Between the moving stem of a vacuum interrupter and its fixed lower terminal, 1,250 A must cross a joint that moves 18 mm, 10,000 times each way, and 25 kA must cross it for 4 s. With the contacts open, the stem's 30 mm end face, with a central M12 stud, lies 40 mm below the terminal's flat face, and closing brings it up to 22 mm; the stem passes up through a 37 mm bore in the terminal, beside which four M8 threads lie at ±27 and ±14 mm from the axis, their screws put in from below with 18 mm washers. All of this happens in a round resin chamber of 119 mm bore, and 3,000 links are needed a year.

A solid strap would not last. When the loop closes from 19.5 to 11 mm mean radius, 6 mm of copper would be strained by 3 x (1/11 - 1/19.5) = 12% at its skin. I build it from sixty foils of 0.1 mm, which slide on each other and see about 0.3% at most.

Two loops of 34 x 6 mm share the current: 1,250 / 408 = 3.1 A/mm². They lie opposite each other, so their side forces on the stem cancel. Open, they reach 47 mm from the axis. Closed, they bulge to about 52 mm, and their corners still clear the chamber by 4 mm.

The foils are laid over a former and press-welded solid at the middle and both ends, so that screws clamp firm copper. The pads are then drilled. The upper pads are 72 mm wide, which puts the screws beside the loops, where their washers and a key have room. A 37 mm cut between those pads lets the stem through.

The part in build123d (millimetres):

```python
"""Flexible link. Sixty copper foils of 0.1, welded solid at the middle and the two ends; two loops share the current.

Drawn with the contacts open: z = 0 is the stem's end face, and the terminal's flat face lies at z = 40."""

from build123d import *

CLEAR = {3: 3.4, 4: 4.5, 5: 5.5, 6: 6.6, 8: 9, 10: 11, 12: 13.5}
LOWER_HUB_Z = (327, 383)
LOWER_HUB_BORE = 37
STEM_END = 287
FLEX_T, FLEX_W, FLEX_REACH, FLEX_R = 6, 34, 47, 16.5  # closed, the loops reach 52.5, and their corners clear the resin by 4.5
FLEX_SCREWS = [(x, y) for x in (-27, 27) for y in (-14, 14)]
CUT = Mode.SUBTRACT


def patch(x0, x1, y0, y1, radius=0, mode=Mode.ADD):
    with Locations(((x0 + x1) / 2, (y0 + y1) / 2)):
        if radius:
            RectangleRounded(abs(x1 - x0), abs(y1 - y0), radius, mode=mode)
        else:
            Rectangle(abs(x1 - x0), abs(y1 - y0), mode=mode)


def holes(d, *places):
    with Locations(*places):
        Circle(d / 2, mode=CUT)


def folded(thickness, radius, *points):
    """The section of a sheet bent along this middle line, with that inner radius."""
    with BuildSketch(mode=Mode.PRIVATE) as section:
        with BuildLine():
            FilletPolyline(*points, radius=radius + thickness / 2)
        trace(line_width=thickness)
    add(section.sketch)


def rounds(*steps, at=(0, 0), mode=Mode.ADD):
    """Diameters along z: (d, from, to)."""
    for d, z0, z1 in steps:
        with Locations((Vector(at).X, Vector(at).Y, (z0 + z1) / 2)):
            Cylinder(d / 2, abs(z1 - z0), mode=mode)


top, side, (x, y) = LOWER_HUB_Z[0] - STEM_END, FLEX_REACH - FLEX_T / 2, FLEX_SCREWS[-1]
high, low = top - FLEX_T / 2, -FLEX_T / 2
with BuildPart() as link:
    with BuildSketch(Plane.YZ):
        folded(FLEX_T, FLEX_R, (y, high), (side, high), (side, low), (-side, low), (-side, high), (-y, high))
    extrude(amount=FLEX_W / 2, both=True)
    with BuildSketch(Plane.XY.offset(top)):
        for s in (-1, 1):
            patch(-x - 9, x + 9, s * (y - 10), s * (y + 10), 4)
        holes(CLEAR[8], *FLEX_SCREWS)
    extrude(amount=-FLEX_T)
    rounds((12.5, -FLEX_T, 0), (LOWER_HUB_BORE, top - FLEX_T, top), mode=CUT)

result = link.part
```
